To clean a parts washer, the user lifts its emptied tank with up to 200 N by a handle at the front, which must hang flat when not in use and swing out to a firm stop. It turns on two steel sleeves, 10 mm in diameter and 6 mm long, whose inner ends are 49.6 mm either side of the middle, and each is clamped by a bolt between washers 18 mm across; measured from their axis, the tank has a boss 96 mm wide with its front face 19 mm forward, reaching from 202 mm below to 52 mm above, and behind it a flat collar 13 mm to the rear, whose top is 64 mm above the axis and has an edge rounded by 10 mm. A removable sink stands on the tank, and the front of its foot is 15 mm to the rear of the axis. Oily water drips on the handle, and 2,000 are needed a year.

The handle is a hollow bow whose two cheeks straddle the boss. It is injection-moulded in HDPE with walls of about 4 mm, drafted 1 degree toward the front.

Fingers go in from above, behind a lip 84 mm in front of the pivot. The boss is 19 mm in front of it, which leaves 65 mm while the handle hangs. This gap closes as the handle swings out: at the stop the lip is 27 mm from the collar's top edge, and a finger needs 25 mm. A lip 72 mm in front of the pivot would leave only 15 mm there and could crush a finger. Even so, the sink must be off the tank before the handle is swung out, because it would leave only 8 mm behind the lip. The eyes are 10.4 mm wide for the sleeves, and about 5 mm thick, so the handle keeps some end play when the bolts are tight.

The top edge slopes by 13 degrees. When the handle has swung out 78 degrees, this edge lies flat on the collar and stops it. If the hand pulls at the far end, 193 mm out, the moment is 39 N m. Just below the eyes the cheeks are 3.5 mm thick and 125 mm deep, so the stress is about 2 MPa. A raised rim follows the bow.

CAD program (CadQuery, mm):

```python
"""Tank handle."""

from math import radians, tan
import cadquery as cq

DRAFT = 1
BOSS_Y = -262
PIVOT_Y = -243
BOW_CENTRE, BOW_R, BOW_CORNER, BOW_SLOPE, BOW_W = (146, 12), 264, 45, 13, 28
HANDLE_L = 193
HANDLE_LIP_Y = -84  # leaves fingers 27 mm to the collar at the stop
HANDLE_EYE = 11.5
HANDLE_WALL = 4
HANDLE_EDGE = 3
CHEEK_IN, CHEEK_OUT, BOW_OUT = 50.3, 53.8, 55.3
SLEEVE_D = 10


def bow(inset):
    """The handle's bowed side view, in y and z."""
    below_slope = (
        cq.Workplane("YZ")
        .transformed(rotate=(0, 0, -BOW_SLOPE))
        .center(0, HANDLE_EYE - inset - 300)
        .rect(900, 600)
        .extrude(80, both=True)
    )
    return (
        cq.Workplane("YZ")
        .moveTo(*BOW_CENTRE)
        .circle(BOW_R - inset)
        .extrude(80, both=True)
        .intersect(below_slope)
        .edges("|X")
        .edges("<Y")
        .fillet(BOW_CORNER - inset)
    )


def between_cheeks(half_width):
    """As wide as this at the tank, and drafted toward the front."""
    taper = 150 * tan(radians(DRAFT))
    back, front = HANDLE_EYE + 150, HANDLE_EYE - 150
    return (
        cq.Workplane("XY")
        .polyline([
            (-half_width - taper, back),
            (-half_width + taper, front),
            (half_width - taper, front),
            (half_width + taper, back),
        ])
        .close()
        .extrude(2 * HANDLE_L, both=True)
    )


def handle_hollow(wall, half_width):
    hollow = bow(wall)
    for y, z in (HANDLE_LIP_Y, -50), (BOSS_Y - PIVOT_Y, -300):  # open to the top and to the tank
        hollow = hollow.union(
            cq.Workplane("YZ").moveTo(y, z).rect(200, 400, centered=False).extrude(80, both=True)
        )
    return hollow.intersect(between_cheeks(half_width))


# sunk cheeks leave a raised bow
sunk = bow(BOW_W).cut(between_cheeks(CHEEK_OUT))

handle = (
    bow(0)
    .intersect(
        cq.Workplane("YZ")
        .center(HANDLE_EYE - 100, 0)
        .rect(200, 2 * HANDLE_L)
        .extrude(80, both=True)
    )
    .edges("|X and >Y")
    .fillet(HANDLE_EYE)
    .intersect(between_cheeks(BOW_OUT))
    .faces("<X or >X")
    .edges()
    .fillet(HANDLE_EDGE)
    .cut(sunk)
    .cut(handle_hollow(HANDLE_WALL, CHEEK_IN))
    .cut(cq.Workplane("YZ").circle(SLEEVE_D / 2 + 0.2).extrude(1.5 * BOW_OUT, both=True))
)

result = handle
```
